Three belt drives in a robot arm are tensioned by sliding the motor's plate. A fitter needs a fine, repeatable way to push the plate and hold it while he tightens its screws.

Measured from an M5 thread in the fixed wall under the plate:

- The plate is 5 mm thick and lies flat on the wall. It slides sideways.
- A notch in the plate, 12.3 mm wide, is centred over the thread at mid-travel. It is open at the plate's end and closes in a half-round 8.2 mm from the thread on the other side.
- The plate must move at least 3 mm in all.
- The belt pulls on the plate with up to 180 N.
- The adjuster must turn with a common spanner and lock with one screw, without clamping the plate.
- The space is dry and closed.
- 900 are needed a year.

A round disc that turns about an off-centre screw fills the notch and pushes the plate either way. The disc is 12 mm across, which leaves 0.15 mm a side. Its 5.5 mm hole is 2 mm off centre, so half a turn moves the plate 4 mm. The belt resists the turning with at most 180 N × 2 mm = 0.36 N m, and friction adds to that.

It is turned from 13 mm hexagon bar of C45, so the spanner flats come with the stock. The off-centre hole is drilled in a jig, and the piece is zinc plated.

The round part is 5.5 mm high, half a millimetre more than the plate. The hexagon above it therefore never touches the plate, and the M5 screw clamps only the eccentric to the wall. The hexagon ends at 10 mm, which leaves 4.5 mm of flats for the spanner.

The wall beside the hole is 1.25 mm at its thinnest, and 0.75 mm at the chamfered end. More throw would thin it further.

The model, in build123d:

```python
"""Belt eccentric. The origin is the disc's centre, on the wall's face; the M5 thread lies at y = -2."""

import math
from build123d import *

CLEAR = {3: 3.4, 4: 4.5, 5: 5.5, 6: 6.6, 8: 9, 10: 11, 12: 13.5}
PLATE = 5  # thickness of the motor's plate


def turned(*points):
    """A solid of revolution about z through (diameter, z) points."""
    with BuildPart() as solid:
        with BuildSketch(Plane.XZ):
            Polygon(*[(d / 2, z) for d, z in points], align=None)
        revolve(axis=Axis.Z)
    return solid.part


def rod(d, z0, z1):
    return turned((0, z0), (d, z0), (d, z1), (0, z1))


def put(tool, *places, mode=Mode.ADD):
    with Locations(*places):
        add(tool, mode=mode)


def cut(tool, *places):
    put(tool, *(places or [Location()]), mode=Mode.SUBTRACT)


CAM_D = 12
CAM_THROW = 2
CAM_FLATS = 13
CAM_H = 10


def cam_profile():
    """Round where it runs in the plate."""
    over_corners = CAM_FLATS / math.cos(math.radians(30))
    return [(0, 0), (CAM_D - 1, 0), (CAM_D, 0.5), (CAM_D, PLATE + 0.5), (over_corners, PLATE + 0.5), (over_corners, CAM_H), (0, CAM_H)]


def annulus(bore, d, t):
    return turned((bore, 0), (d, 0), (d, t), (bore, t))


with BuildPart() as cam:
    with BuildSketch():
        RegularPolygon(CAM_FLATS / 2, 6, major_radius=False)
    extrude(amount=CAM_H)
    cut(annulus(0, 2 * CAM_FLATS, PLATE + 0.5))
    add(turned(*cam_profile()[:4], (0, PLATE + 0.5)))
    cut(rod(CLEAR[5], 0, CAM_H), Pos(0, -CAM_THROW))

result = cam.part
```
